A pump hanging in a bath sends liquid to a hose port at the rear. This part carries the liquid from pump to port. Datum: pump axis, and the underside of the pump's cover plate.

- Flow at least 10 L/min, pressure up to 0.35 bar. The hose fitting has a 7 mm bore.
- Pump end: 9.7 mm hole in the 2 mm cover plate, 28 mm to the left of the axis, seen from the front. Below the plate the impeller turns.
- Port end: level socket pointing forward, 9.6 mm bore, 8 mm deep, its seat 122 mm behind the pump axis and 112.5 mm up, also 28 mm to the left.
- Between them the path crosses a sheet floor at 102 to 103.2 mm up and a sheet wall 97.5 mm behind the axis. Both can hold the part. A second floor lies at 120 mm.
- A 50 N tug on the hose acts up to 77 mm from that wall.
- Water, glycol, silicone oil, -30 to 200 °C.
- 2,000 a year.

A tug on the hose loads this tube far more than the 0.35 bar inside it. The part is 304 tube, 9.5 × 0.9 mm, with a section modulus of 47.8 mm³. The worst pull gives 50 × 77 / 47.8 = 81 MPa where the sheet wall holds it, well below the yield of annealed 304.

The bore is 7.7 mm, wider than the 7 mm of the hose fitting. At 10 L/min the liquid moves at 3.6 m/s.

One bend on a CNC bender joins an upright leg of 112.5 mm and a level leg of 122 mm, both measured to the corner. Its radius is 19 mm, twice the diameter. The level leg runs between the two floors with 2.7 mm free above it.

The lower end is flush with the underside of the cover plate, out of the impeller's way, and slips into its hole with 0.1 mm of gap all round. The rear end has 0.05 mm in the port's socket, for silver braze. The tube is welded to the sheet wall and sealed by a weld at the floor.

CAD program (CadQuery, mm):

```python
"""Outlet tube.

Origin: the corner where the centre lines of the two legs meet, 112.5 mm above
the underside of the cover plate and 28 mm to the left of the pump axis.
+X points to the front, +Z up. PORT_X and PUMP_X count from the middle of the
whole bath, PORT_Z and PLATE_Z from the bench; only their differences matter here.
"""

import cadquery as cq

PORT_Z = 502.5
PORT_X = -242
PORT_HEX = 7
PORT_NECK = 6
FLUID_TUBE = (9.5, 0.9, 19)
PUMP_X = -115
PLATE_Z = 390
SOCKET = 8

PORT_SEAT = PORT_HEX + PORT_NECK - SOCKET

d, wall, radius = FLUID_TUBE

path = (
    cq.Workplane("XZ")
    .moveTo(0, PLATE_Z - PORT_Z)
    .lineTo(0, -radius)
    .tangentArcPoint((-radius, radius), relative=True)
    .lineTo(PORT_X + PORT_SEAT - PUMP_X, 0)
)

result = (
    cq.Workplane("XY", origin=(0, 0, PLATE_Z - PORT_Z))
    .circle(d / 2)
    .circle(d / 2 - wall)
    .sweep(path)
)
```
